A drone's spray lance, a carbon tube 25 mm outside and 23 mm inside, reaches almost 1.9 m out in front and is held by only two of these parts, 110 mm apart, so 400 are needed a year. Each stands on a 3.04 mm plate, the datum being the plate's top under the tube's axis: the axis is 15.5 mm up, and the plate has M4 clearance holes 17.2 mm to each side. The front one is pressed down with about 80 N at rest and 225 N in full climb without the hose, the jet pushes back along the tube with 35 N, and the lance must come out with a hand key for transport.

The tube has to be gripped without crushing its 1 mm wall, and released without taking the mount off the plate. So the saddle is one milled 6061 block with a 25.05 mm bore, slit on one side only. The block closes round the tube as a ring and bears on nearly all of it.

It is 44 mm wide, 31 mm high and 12 mm thick, with 3 mm of metal over and under the bore. The bore's edges are chamfered, so they don't cut the carbon when the lance slides in.

One M4 screw from above closes the 1.5 mm slit. It shares its threaded hole with a plate screw from below: a 22 mm screw leaves 9 mm, the plate screw takes 7 mm, and they don't meet. That keeps the block narrow. The other side has a blind M4 thread for the second plate screw. To free the lance, its hose is unscrewed and the upper screw of each saddle is loosened.

The upper screw is drawn to 0.5 N m and no further, which is about 8 N at 60 mm along the key. Its pull of 0.6 kN puts some 50 MPa on the tube's wall, which is 1 mm thick and gripped over 12 mm, and friction still holds about 500 N along the tube, against the jet's 35 N. At the 2 to 3 N m usual for M4 the wall would bear 200 to 300 MPa and could be crushed.

The model, in build123d:

```python
"""Lance saddle. The origin is on the tube's axis, midway along the bore and 15.5 above the plate; y points up, z along the tube to the rear."""

from build123d import *

FIT = 0.05  # play of a tube in its clamp before the clamp is drawn shut
SLIT = 1.5
LEAD_IN = 0.4
PITCH = {3: 0.5, 4: 0.7, 5: 0.8, 6: 1.0}
CLEAR = {3: 3.4, 4: 4.5, 5: 5.5, 6: 6.6}
SADDLE = (44, 31, 12)
SADDLE_SCREW = 17.2
LANCE_D = 25
DOWN = (Align.CENTER, Align.CENTER, Align.MAX)
Y = Vector(0, 1, 0)
Z = Vector(0, 0, 1)


def at(point, way=Z):
    """A place on a face that looks along way: a hole goes in there, a screw's head lies there."""
    return Location(Plane(origin=Vector(point), z_dir=Vector(way)))


def drill(places, d, depth):
    with Locations(*places):
        Cylinder(d / 2, depth, align=DOWN, mode=Mode.SUBTRACT)


def tap(places, d, depth, blind=True):
    """A tapped hole; a blind one is drilled three pitches deeper."""
    drill(places, d, depth)
    if blind:
        drill(places, d - PITCH[d], depth + 3 * PITCH[d])


def mouth(place, d):
    with Locations(place):
        Cone(d / 2, d / 2 + LEAD_IN, LEAD_IN, align=DOWN, mode=Mode.SUBTRACT)


bore = LANCE_D
size = SADDLE
screw_x = SADDLE_SCREW
tapped_below = True
plain_above = False

width, height, thick = size
with BuildPart() as clamp:
    with BuildSketch():
        RectangleRounded(width, height, 1.5)
        Circle((bore + FIT) / 2, mode=Mode.SUBTRACT)
        with Locations((width / 2, 0)):
            Rectangle(width, SLIT, mode=Mode.SUBTRACT)
    extrude(amount=thick / 2, both=True)
    for side in (1, -1):
        mouth(at((0, 0, side * thick / 2), side * Z), bore + FIT)
    drill([at((screw_x, height / 2, 0), Y)], CLEAR[4], height / 2)
    drill([at((screw_x, height / 2, 0), Y)], 4, height)
    if tapped_below:
        tap([at((-screw_x, -height / 2, 0), -Y)], 4, 10)
    if plain_above:
        tap([at((-screw_x, height / 2, 0), Y)], 4, 10)

result = clamp.part
```
